Four in-line cable plugs need a fixed place at the open end of a robot's elbow housing, where fitters part them to change a harness.

The opening is 118 mm across, in a flat face. A round cover closes over it, with an inside radius of 69.5 mm at the face. Its six screws are evenly spaced on a 135 mm circle, each in a boss of 10 mm radius that stands into the cover's inside. The plugs lie side by side in pairs, each pair under a bought double saddle 10 mm wide and 52 mm long, with two M4 screws 42 mm apart. Both saddles sit in one row across the opening.

A motor, 104 mm over its corners, is drawn out through this opening, so whatever you put there has to come away quickly. Pushing a plug home loads it with about 50 N. The space is covered and dry. We build 300 arms a year.

The plugs have to sit over the opening but leave it free for the motor. A straight bar across it, held by two M4 screws, does both.

It is laser-cut from 3 mm mild steel, 137 mm long and 20 wide, with round ends, and zinc plated. The ends reach radius 68.5, 1 mm inside the cover. The bar has to lie midway between the cover's screws, 30° from the nearest, where its edges pass their bosses by nearly 14 mm. The screw holes are 127 mm apart and so land on the rim outside the 118 mm opening.

The saddles are centred 27 mm either side of the middle, which leaves 2 mm between them. Their threads, at ±6 and ±48 mm, are tapped in the bar.

Even with 50 N square to its face in the middle, the section beside an inner thread carries 1.44 Nm on 16 × 3 mm: 60 MPa. The bar gives about 0.2 mm, so a plug can be pushed home without the bar springing away.

CAD program (build123d, mm):

```python
"""Plug bar."""

from typing import NamedTuple
from build123d import *

THREADS = {3: (0.5, 5.5, 2.5, 3.4, 6.5), 4: (0.7, 7, 3, 4.5, 8), 5: (0.8, 8.5, 4, 5.5, 9.5), 6: (1, 10, 5, 6.6, 11),
           8: (1.25, 13, 6, 9, 14), 10: (1.5, 16, 8, 11, 18), 12: (1.75, 18, 10, 13.5, 20)}
WASHERS = {6: (6.4, 12, 1.6), 8: (8.4, 16, 1.6)}  # ISO 7089: bore, outside, thickness


class Bolts(NamedTuple):
    """A set of screws, given on the joint face. grip: from that face up to the seats of their heads or washers; sunk: depth of their counterbores."""
    size: int
    length: int
    spots: list
    grip: float
    sunk: float = 0
    kind: str = "ISO4762"
    washer: bool = False

    @property
    def counterbore(self):
        return WASHERS[self.size][1] + 0.5 if self.washer else THREADS[self.size][4] + (self.kind == "ISO7380")

    @property
    def thread(self):
        return self.length - self.grip + 2 * THREADS[self.size][0]

    @property
    def drilled(self):
        return self.thread + 3 * THREADS[self.size][0]


def flanks(*spots):
    """Each spot and its twin across the x axis."""
    return [(x, side * y) for x, y in spots for side in (1, -1)]


CLAMP_T = 1.2
CLAMP_FOOT = 21
SHEET_CLAMP_BOLTS = Bolts(4, 6, flanks((0, CLAMP_FOOT)), CLAMP_T)
PLUG_BAR = (137, 20, 3)
BREAK_SPOTS = flanks((0, 27))
PLUG_BAR_BOLTS = Bolts(4, 10, flanks((0, 63.5)), PLUG_BAR[2])
UP = (Align.CENTER, Align.CENTER, Align.MIN)


def rod(d, start, end, at=Plane.XY, spots=((0, 0),), mode=Mode.ADD):
    with Locations(*(at.location * Pos(x, y, min(start, end)) for x, y in spots)):
        Cylinder(d / 2, abs(end - start), align=UP, mode=mode)


def drill(at, spots, d, depth):
    rod(d, -depth, 0, at, spots, Mode.SUBTRACT)


def tap(bolts, at, through=0):
    """The threads for a set of screws, under the joint face `at`."""
    drill(at, bolts.spots, bolts.size, through or bolts.thread)
    if not through:
        drill(at, bolts.spots, bolts.size - THREADS[bolts.size][0], bolts.drilled)


def clear(bolts, at):
    """The clearance holes and counterbores for a set of screws, over the joint face `at`."""
    rod(THREADS[bolts.size][3], 0, bolts.grip, at, bolts.spots, Mode.SUBTRACT)
    if bolts.sunk:
        rod(bolts.counterbore, bolts.grip, bolts.grip + bolts.sunk, at, bolts.spots, Mode.SUBTRACT)


BREAK_SEATS = [Plane.XY.shift_origin((*spot, 0)).offset(PLUG_BAR[2]) for spot in BREAK_SPOTS]


def plug_bar_outline():
    length, width, _ = PLUG_BAR
    with BuildSketch() as sketch:
        SlotOverall(length, width, rotation=90)
    return sketch.sketch


with BuildPart() as bar:
    extrude(plug_bar_outline(), PLUG_BAR[2])
    clear(PLUG_BAR_BOLTS, Plane.XY)
    for seat in BREAK_SEATS:
        tap(SHEET_CLAMP_BOLTS, seat, through=PLUG_BAR[2])

result = bar.part
```
